In our pool cleaner an acetal eccentric, 22 mm across, rocks a fork. The fork carries one of these rollers on each side of the eccentric, so that it is pushed both ways without sliding. There are two forks per cleaner, so we need 240,000 rollers a year.

Each roller turns on a 7 mm stainless shoulder rivet. The rivet's axis is parallel to the eccentric's and 23.1 mm from its centre at the ends of the stroke, and 23.3 mm in the middle. Along the axis, the fork's face and the rivet's head leave 12.8 mm.

The eccentric turns at 630 rpm. It pushes one roller with 42 N in normal running and with 150 N when the drive is blocked. Everything runs in pool water with fine grit, without grease or seals, for 1,800 hours.

The gap fixes the diameter: 23.1 mm less the eccentric's 11 mm leaves 12.1 mm, so the roller is 24 mm across, with 0.1 mm of play at the ends of the stroke and 0.3 mm in the middle. The bore's clearance round the rivet adds 0.12 mm, which makes 0.22 mm and 0.42 mm on each side. More play would knock at every reversal.

Acetal runs on a wet stainless rivet without grease. The roller is 12 mm wide, which leaves 0.8 mm of end play in all. The bore, 7.24 mm, uses the full width: a blocked drive loads it with 150 / (7 × 12) = 1.8 MPa.

A solid roller would shrink unevenly and run out of round. This one is a rim and a hub joined by a 2.6 mm web in the middle, all of similar thickness. The mould parts at the web, so the tread falls away by only 0.06 mm towards each side. The gate sits on the web, clear of the tread and of the hub's ends, which rub on the fork and the rivet's head.

The part in CadQuery (millimetres):

```python
"""Roller."""

import cadquery as cq

ROLLER_D = 24
ROLLER_W = 12
ROLLER_PIN = 7

r, bore, w = ROLLER_D / 2, ROLLER_PIN / 2 + 0.12, ROLLER_W / 2
half = [(r - 0.06, w - 0.5), (r - 0.6, w), (r - 2.4, w), (r - 2.6, 1.3), (bore + 2.4, 1.3), (bore + 2.2, w), (bore, w)]
roller = (
    cq.Workplane("XZ")
    .polyline([(r, 0), *half, *[(x, -z) for x, z in reversed(half)]])
    .close()
    .revolve(360, (0, 0, 0), (0, 1, 0))
)

result = roller
```
